This casing joins a stepper motor's two end shields and holds its stator central while passing on 30 N m; 3,000 a year. From its front end, 128.04 mm spigots 4.5 mm long enter at 0 and 207 mm, on shields 132 mm across; the stator (126.09 mm js5, steel) goes in from the front and lies at 29 to 169 mm, six M4 screws run through on a 120 mm circle, and three 2.5 m6 pins, 6 mm long, stand in the underside at 2.3, 34 and 204.7 mm. On top, a box curved to 134.4 mm, over a gasket squeezed to 1.2 mm, stands at 200 mm on two 5.4 mm feet, 17.5 mm to either side and 63 mm above the axis, each with an M3 screw, and covers a grommet for a 7 mm hole (4.5 mm left, at 193 mm) and an M3 earth screw (8.3 mm right, at 199.8 mm).

Concentricity comes first here. I bore a seamless S235 tube from both ends, then grind the stator's seat and both 128 mm registers in one holding.

The seat is 126 H6, so the 126.09 mm stator is shrunk in. At the limits it is up to 0.099 mm tight. Even if the tube took up all of that, its hoop stress would be 0.099 / 126 x 210,000 = 165 N/mm², below the steel's 235. Ahead of the seat the bore is 126.4 mm, and the stator slides freely until it gets there. It stops on a shoulder at 169 mm, with 1 mm of relief before it for the wheel. Behind the shoulder the bore is 124.6 mm, because the screws reach out to 124 mm.

Pin holes are reamed 2.48 H7, which makes the pins 0.012 to 0.028 mm tight; only that fit holds them. A flat 65 mm above the axis gives the grommet and the earth lug a level seat, and two 6 mm spots at 63 mm take the box's feet.

CAD program (CadQuery, mm):

```python
"""Housing tube. Z runs rearward and is 11 at the tube's front end; X is up, and Y to the right as seen from the front."""

import cadquery as cq

FRAME = 132  # the tube's outside diameter
LENGTH = 229
AXIS = FRAME / 2  # the tube's outside radius
FLANGE_T = 11
EDGE = 0.3
SEAM = 0.1  # edge break where tube and rear shield meet
REGISTER_D = 128
REGISTER_L = 4.7
DOWEL_L = 6
DOWEL_IN = 2.3
DOWEL_HOLE = 2.48  # a stock undersize reamer: only their press fit keeps the m6 dowels in these through holes
M3 = 3
RIM_T = 11
RIM_Z = LENGTH - RIM_T
SHEET = 0.5
STATOR_SHEETS, STATOR_Z = 280, 40
STACK = STATOR_SHEETS * SHEET
STATOR_END = STATOR_Z + STACK
SEAT_D = 126
TUBE_ENTRY_D, TUBE_REAR_D = 126.4, 124.6
SEAT_RELIEF = 1  # the stator's seat and both registers are ground in one holding; the wheel runs out here, before the shoulder
PAD_H, PAD_FROM, PAD_TO = 65, 198.5, 214  # bare flat under the box
GROMMET_AT = (-4.5, 204)
GROMMET_HOLE = 7
EARTH_AT = (8.3, 210.8)
DOWELS_AT = (FLANGE_T + DOWEL_IN, STATOR_Z + 5, RIM_Z - DOWEL_IN)
SPOT_D, SPOT_H = 6, 63  # bare flats on which the box's feet stand
BOX_Z = 211
BOX_W = 31.6
BOSS_X = 17.5


def half_section(points):
    """A turned outline of (radius, z) points, closed and ready to revolve about Z."""
    return cq.Workplane("XZ").polyline(points).close()


TUBE_FRONT_BORE = [
    (REGISTER_D / 2 + EDGE, FLANGE_T), (REGISTER_D / 2, FLANGE_T + EDGE), (REGISTER_D / 2, FLANGE_T + REGISTER_L),
    (TUBE_ENTRY_D / 2, FLANGE_T + REGISTER_L + 2), (TUBE_ENTRY_D / 2, STATOR_Z - 2), (SEAT_D / 2, STATOR_Z - 1),
    (SEAT_D / 2, STATOR_END - SEAT_RELIEF), (TUBE_ENTRY_D / 2, STATOR_END - SEAT_RELIEF), (TUBE_ENTRY_D / 2, STATOR_END), (TUBE_REAR_D / 2, STATOR_END)]
TUBE_REAR_BORE = [(REGISTER_D / 2 + EDGE, RIM_Z), (REGISTER_D / 2, RIM_Z - EDGE), (REGISTER_D / 2, RIM_Z - REGISTER_L), (TUBE_REAR_D / 2, RIM_Z - REGISTER_L)]

tube = half_section(
    [*TUBE_FRONT_BORE, *reversed(TUBE_REAR_BORE), (AXIS - SEAM, RIM_Z), (AXIS, RIM_Z - SEAM), (AXIS, FLANGE_T)]
).revolve(360, (0, 0, 0), (0, 1, 0))

pad = (
    cq.Workplane("YZ", origin=(PAD_H, 0, 0))
    .center(0, (PAD_FROM + PAD_TO) / 2)
    .rect(BOX_W, PAD_TO - PAD_FROM)
    .extrude(2)
)
spots = (
    cq.Workplane("YZ", origin=(SPOT_H, 0, 0))
    .pushPoints([(-BOSS_X, BOX_Z), (BOSS_X, BOX_Z)])
    .circle(SPOT_D / 2)
    .extrude(AXIS - SPOT_H)
)
grommet_hole = (
    cq.Workplane("YZ", origin=(AXIS, 0, 0))
    .pushPoints([GROMMET_AT])
    .circle(GROMMET_HOLE / 2)
    .extrude(-10)
)
screw_holes = (
    cq.Workplane("YZ", origin=(AXIS, 0, 0))
    .pushPoints([EARTH_AT, (-BOSS_X, BOX_Z), (BOSS_X, BOX_Z)])
    .circle(M3 / 2)
    .extrude(-10)
)
dowel_holes = (
    cq.Workplane("YZ", origin=(-AXIS, 0, 0))
    .pushPoints([(0, z) for z in DOWELS_AT])
    .circle(DOWEL_HOLE / 2)
    .extrude(DOWEL_L)
)

result = tube.cut(pad).cut(spots).cut(grommet_hole).cut(screw_holes).cut(dowel_holes)
```
